A 19 g quadcopter needs this propeller on two of its four motors, 200,000 a year, turning clockwise seen from above and lifting 0.08 to 0.09 N at 40,000 rpm from 0.33 mN m. The motor's 0.8 mm shaft ends 4 mm above its front face, where a fixed bearing nose stands 0.5 mm high; a motor holder of 7.3 mm diameter reaches 1.0 mm above that face, with a 3.8 mm opening round the shaft, and the neighbouring rotors' axes are 39 mm away. An owner must be able to push it on and pull it off by hand, at about 10 N, and the factory's moulds do not reliably fill broad walls thinner than 0.6 mm.

With 39 mm between axes I choose 35.8 mm across, which leaves 3.2 mm between neighbouring discs. There are two blades, moulded in one piece with the hub in PA6, which bends in a knock where a brittle plastic would snap.

Over most of their span the blades are 0.65 mm thick in mid-chord along the axis, which is 0.62 to 0.64 mm square to the pitched blade, just above what the moulds fill, and taper to 0.25 mm at the edges; that they fill must be tested. The chord is widest at mid-span, 6.2 mm, with 0.35 mm of camber. The blade's angle falls from about 18 degrees at 6 mm radius to 11 at 12 mm, because the outer part moves faster through the air.

The hub is 3.0 mm across, so it turns clear of the rim of the holder's opening. Its bore is 3.0 mm deep and bottoms on the shaft's end, which stops the hub 0.5 mm above the bearing nose. Three small ribs, 0.05 mm tight, give a light grip that a hand can undo.

The part in CadQuery (millimetres):

```python
"""Propeller CW. z = 0 at the underside of the hub, 1.0 mm above the motor's front face; z points up."""

import cadquery as cq

PROP_RIBS = (3, 0.12, 0.05, 0.1)  # light, so that a propeller comes off at about 10 N, long before the motor's holder opens
LEAD_IN = 0.3
SHAFT_D = 0.8
PROP_HUB_D = 3.0
PROP_HUB_H = 4.9
PROP_BORE_L = 3.0
BLADE_EDGE = 0.25
BLADE = [  # radius, leading edge (y, z), trailing edge (y, z), thickness, camber
    (0.7, 0.8, 2.8, -0.8, 1.5, 0.7, 0.05), (3, 1.7, 3.0, -1.8, 1.3, 0.65, 0.2), (6, 2.5, 3.05, -2.7, 1.35, 0.65, 0.3),
    (9, 2.9, 3.0, -3.1, 1.5, 0.65, 0.35), (12, 2.8, 2.8, -3.0, 1.7, 0.65, 0.35), (14.6, 2.4, 2.65, -2.5, 1.95, 0.65, 0.25),
    (16.4, 1.8, 2.5, -1.8, 2.1, 0.6, 0.15), (17.5, 1.0, 2.4, -1.0, 2.2, 0.5, 0.05), (17.9, 0.3, 2.35, -0.3, 2.3, 0.35, 0)]


def turned(points):
    """The solid of revolution about z of an outline of (radius, z)."""
    return cq.Workplane("XZ").polyline(points).close().revolve(360, (0, 0, 0), (0, 1, 0))


def ribbed_bore(d, ribs, z):
    """The section at height z of a push fit on a shaft of diameter d: the ribs crush, and the wall round them is strained by about 1 %."""
    count, radius, press, relief = ribs
    bore = (
        cq.Sketch()
        .circle((d + relief) / 2)
        .parray((d - press) / 2 + radius, 180 / count, 360, count)
        .circle(radius, mode="s")
        .reset()
    )
    return cq.Workplane("XY", origin=(0, 0, z)).placeSketch(bore)


def bore_mouth(d, z, way):
    """The lead-in of such a bore, which runs from z up (way 1) or down (way -1)."""
    return turned([(0, z), (d / 2 + 0.15, z), (d / 2 - 0.15, z + 2 * way * LEAD_IN), (0, z + 2 * way * LEAD_IN)])


def blade_section(hand, r, y0, z0, y1, z1, thick, camber):
    """A cambered section with a small land at each edge."""
    def skin(side):
        edge, bulge = side * BLADE_EDGE / 2, (camber + side * (thick - BLADE_EDGE) / 2) * 4 / 3
        return [cq.Vector(r, hand * (y0 + (y1 - y0) * t), z0 + (z1 - z0) * t + edge + bulge * lift) for t, lift in ((0, 0), (0.1, 1), (0.75, 1), (1, 0))]
    top, under = skin(1), skin(-1)[::-1]
    return cq.Wire.assembleEdges([
        cq.Edge.makeBezier(top), cq.Edge.makeLine(top[-1], under[0]),
        cq.Edge.makeBezier(under), cq.Edge.makeLine(under[-1], top[0])])


hand = -1

blade = cq.Workplane(obj=cq.Solid.makeLoft([blade_section(hand, *row) for row in BLADE]))
hub_round = PROP_HUB_D / 2 - 0.05
hub = (
    cq.Workplane("XZ")
    .lineTo(PROP_HUB_D / 2, 0)
    .lineTo(PROP_HUB_D / 2, PROP_HUB_H - hub_round)
    .tangentArcPoint((PROP_HUB_D / 2 - hub_round, PROP_HUB_H), relative=False)
    .lineTo(0, PROP_HUB_H)
    .close()
    .revolve(360, (0, 0, 0), (0, 1, 0))
)
prop = (
    hub
    .union(blade)
    .union(blade.rotate((0, 0, 0), (0, 0, 1), 180))
    .cut(ribbed_bore(SHAFT_D, PROP_RIBS, 0).extrude(PROP_BORE_L))  # the shaft's end stops the hub clear of the can
    .cut(bore_mouth(SHAFT_D, 0, 1))
)

result = prop
```
